- Job: carry the long edge of a machine base's deck covers, which are lifted off for service.
- Datum: inner face of the front wall; heights from the floor.
- The rear wall's inner face is 1,340 mm away. A 5 mm side wall runs between them.
- The covers are 4 mm thick with their top at 210 mm, and stop 1 mm short of the side wall.
- Their countersunk M4 × 12 screws come down 10 mm from that wall, at 110, 370, 630, 710, 820, 910 and 1,290 mm.
- A beam on the same wall reaches up to 178 mm.
- A person may step on a cover: 1,000 N.
- 240 a year.

A square bar does this without a bend or a nut: 20 × 20 mm S235, sawn to 1,340 mm and welded along the side wall. Its top lies at 206 mm, under the 4 mm covers, and its underside at 186 mm clears the beam by 8 mm. The weld runs along the bar's lower edge and is laid before the beam goes in, which would block the torch; a bead on top would hold the covers up.

With the screws 10 mm from the wall, each hole falls in the middle of the bar and has 8 mm of steel on both sides. The covers rest on 19 mm of its width.

A 12 mm screw reaches 8 mm below the cover. The M4 threads are therefore 10 mm deep, and their core holes end about 7 mm above the underside, so they stay blind. I drill and tap them after welding, because the heat would pull a row of seven finished holes out of line with the covers.

CAD program (CadQuery, mm):

```python
"""Side ledge. The origin lies in the middle of its underside: the front wall's inner face is at y = -670, the floor at z = -186."""

import cadquery as cq

PITCH = {2.5: 0.45, 3: 0.5, 4: 0.7, 5: 0.8, 6: 1, 8: 1.25, 9.73: 0.907, 10: 1.5, 12: 1.75, 16: 2, 20: 1.5, 22: 1, 25: 1.5}
BASE_L = 1350
WALL_T = 5
INNER_L = BASE_L - 2 * WALL_T
LEDGE = 20
DECK_SCREWS = {"front": (-560, -300, -40), "middle": (40, 150), "rear": (240, 620)}


def tap_drill(m):
    return round((m - PITCH[m]) * 20 + 0.01) / 20


def tapped(m, depth):
    """A blind thread that runs down from z = 0; its core hole goes three pitches further."""
    core, deep = tap_drill(m), depth + 3 * PITCH[m]
    return (
        cq.Workplane("XZ")
        .polyline([
            (0, 2),
            (m / 2, 2),
            (m / 2, -depth),
            (core / 2, -depth),
            (core / 2, -deep),
            (0, -deep - 0.18 * core),
        ])
        .close()
        .revolve(360, (0, 0), (0, 1))
    )


LEDGE_HOLES = sorted(y for row in DECK_SCREWS.values() for y in row)
holes = [(0, y) for y in LEDGE_HOLES]

thread = tapped(4, 10).val()
threads = (
    cq.Workplane("XY", origin=(0, 0, LEDGE))
    .pushPoints(holes)
    .eachpoint(lambda loc: thread.moved(loc))
)

ledge = cq.Workplane("XY").box(LEDGE, INNER_L, LEDGE, centered=(True, True, False)).cut(threads)

result = ledge
```
